Design the negative busbar for a drone's hub. It shares 522 A in hover from two battery leads among eight arms, about 65 A each, plus a small auxiliary feed.

From the hub's centre, with angles from the x axis:
- nine plug sockets stand on it; their negative pins, 7.9 mm thick and 4.5 mm long, are soldered in at radius 72, at 22.5° and every 45°, and at 90°;
- the battery lugs take M8 screws at radius 63, at −41° and 139°;
- two insulating posts with M5 threads carry it at radius 62, at 45° and 225°.

The positive bar lies in the same plane and begins at radius 84; keep at least 3 mm away from it. The hub is sheltered but damp, with traces of fertiliser. We need 100 a year.

All the connections lie between radius 62 and 72, so a flat ring links them by the shortest way and gives the current two paths from each lug. I cut it from 2.5 mm copper sheet by laser, tumble the edges and tin it, for soldering and against the damp.

The ring runs from radius 52 to 80. That leaves 4 mm to the positive bar. Its narrowest section is at the 9 mm lug holes: (28 − 9) x 2.5 = 47.5 mm². Each lug brings about 261 A, which splits both ways, so this section carries 131 A, or 2.8 A/mm².

The pin holes are 8.2 mm, which leaves about 0.15 mm around each pin for solder. Holes of 8 mm would leave only 0.05 mm. The laser holds a hole to about ±0.1 mm and the tin narrows it a little more, so some pins would not go in. The pins stand 2 mm through for a fillet. Holes of 5.5 mm take the post screws.

CAD program (FreeCAD, mm):

```python
"""Minus busbar."""

import FreeCAD as App
import Part
from FreeCAD import Vector
from math import cos, radians, sin

ARMS = 8
FIRST_ARM = 22.5
ARM_ANGLES = [FIRST_ARM + 360 / ARMS * k for k in range(ARMS)]
CLEAR = {3: 3.4, 4: 4.5, 5: 5.5, 6: 6.6, 8: 9}  # clearance holes, ISO 273
LEAD_ANGLE = -45
BUS_T = 2.5
MINUS_RING = (52, 80)
BUS_PIN_HOLE = 8.2  # for 7.9 mm pins: room for the laser's tolerance, tin and solder
BUS_PIN_PITCH = 20
BUS_SOCKET_R = 82
BUS_SOCKETS = [*ARM_ANGLES, 90]
MINUS_POSTS = (62, (45, 225))
MINUS_STUD = (63, 4)


def polar(r, angle):
    return r * cos(radians(angle)), r * sin(radians(angle))


def holes(shape, d, spots, low, high):
    return shape.cut([Part.makeCylinder(d / 2, high - low, Vector(x, y, low)) for x, y in spots])


def ring(inside, outside, height):
    return Part.makeCylinder(outside / 2, height).cut(Part.makeCylinder(inside / 2, height))


radii = MINUS_RING
pin_r = BUS_SOCKET_R - BUS_PIN_PITCH / 2
posts = MINUS_POSTS
stud = MINUS_STUD

part = ring(2 * radii[0], 2 * radii[1], BUS_T)
part = holes(part, BUS_PIN_HOLE, [polar(pin_r, a) for a in BUS_SOCKETS], 0, BUS_T)
part = holes(part, CLEAR[5], [polar(posts[0], a) for a in posts[1]], 0, BUS_T)
part = holes(part, CLEAR[8], [polar(way * stud[0], LEAD_ANGLE + stud[1]) for way in (1, -1)], 0, BUS_T)

result = part
Part.show(result)
```
